This axle carries one driven wheel of a climbing robot and brings it up to 6 N·m from a bevel gear. Along its line, from the inner bearing's far face: ball bearings of 12 mm bore at 0 to 6 and 30.5 to 36.5 mm; the gear, 12 mm bore, at 20 to 30.5 mm; a 12 mm shaft seal at 37.5 to 44.5 mm; the wheel's hub, 12 mm bore, at 45.5 to 56.5 mm; and the rim, which centres on the axle's last millimetre, seats on its end face at 57.5 mm and is held there by an M5 screw. Gear and hub have keyways for 4 × 4 × 10 mm keys. The tyre, of 44 mm radius, is centred at 69.5 mm and brings 190 N radially and 115 N sideways. Grease inside must not leak out, rain wets the outer end, and 240 are made a year.

The bending moment is largest at the outer bearing, 36 mm inside the tyre's centre. There it is 190 × 36 + 115 × 44 = 11.9 N·m, and the hollow shaft's 164 mm³ see 72 MPa. Just inside it, the gear's keyway leaves about 120 mm³ for 9.9 N·m, or some 80 MPa before tooth load. Stainless 303 carries that, resists rust at the wet end, and turns easily.

Torque goes through keys. 6 N·m at 6 mm radius puts 1 kN on each, or 77 MPa on the 6 mm of straight keyway flank, which is 2.2 mm high.

A 15 mm collar between inner bearing and gear gives both a shoulder. The two bearing journals are ground for a press fit; beyond the outer one the shaft is a little thinner, so the hub slides on. The seal's lip runs on this thinner part, which must be plunge-ground too from 37 to 45 mm, because the spiral left by turning can carry grease out.

Holes of 8 and then 5 mm from the inner end take out weight. They stop 4.6 mm short of the M5 screw's drilled hole, so grease can't escape through the middle.

The part in CadQuery (millimetres):

```python
"""Axle. z points to the wheel; the inner bearing's far face lies at z = -15.5."""

import cadquery as cq

TAP_DRILL = {2.5: 2.05, 3: 2.5, 4: 3.3, 5: 4.2, 6: 5}
PITCH = {2.5: 0.45, 3: 0.5, 4: 0.7, 5: 0.8, 6: 1}
AXLE_BEARING = (12, 24, 6)
AXLE_D = AXLE_BEARING[0]
INNER_V = -15.5
CROWN_V = 4.5
OUTER_V = 15
COLLAR_D = 15
AXLE_END = 42
KEY_V = (9.75, 35.5)
KEY_W = 4
KEY_L = 10
KEY_DEPTH = 2.5


def drilled_depth(size, depth):
    return depth + 3 * PITCH[size]


def tapped(body, size, depth, face=">Z"):
    """Blind threads, drilled three pitches deeper."""
    body = body.faces(face).workplane().hole(size, depth)
    return body.faces(face).workplane().hole(TAP_DRILL[size], drilled_depth(size, depth))


def turned(points):
    """The profile (radius, z) revolved about z."""
    return cq.Workplane("XZ").polyline(points).close().revolve(360, (0, 0), (0, 1))


COLLAR_V = INNER_V + AXLE_BEARING[2]


def journal(d):
    return d / 2 + 0.005  # k6


AXLE_THREAD, SLIDE_R, AXLE_HOLLOW = 11, AXLE_D / 2 - 0.01, {8: 15, 5: 39}
AXLE_START, OUTER_END = INNER_V + 0.5, OUTER_V + AXLE_BEARING[2]
AXLE_PROFILE = [(0, AXLE_START), (5.4, AXLE_START), (journal(AXLE_D), AXLE_START + 1), (journal(AXLE_D), COLLAR_V), (COLLAR_D / 2, COLLAR_V), (COLLAR_D / 2, CROWN_V),
                (journal(AXLE_D), CROWN_V), (journal(AXLE_D), OUTER_END), (SLIDE_R, OUTER_END), (SLIDE_R, AXLE_END - 0.6), (5.4, AXLE_END), (0, AXLE_END)]


def axle_keyways():
    return (
        cq.Workplane("YZ", origin=(AXLE_D / 2 - KEY_DEPTH, 0, 0))
        .pushPoints([(0, v) for v in KEY_V])
        .slot2D(KEY_L + 0.2, KEY_W, 90)
        .extrude(AXLE_D)
    )


axle = turned(AXLE_PROFILE)
for d, depth in AXLE_HOLLOW.items():
    axle = axle.faces("<Z").workplane().hole(d, depth)
axle = tapped(axle, 5, AXLE_THREAD)
axle = axle.cut(axle_keyways())

result = axle
```
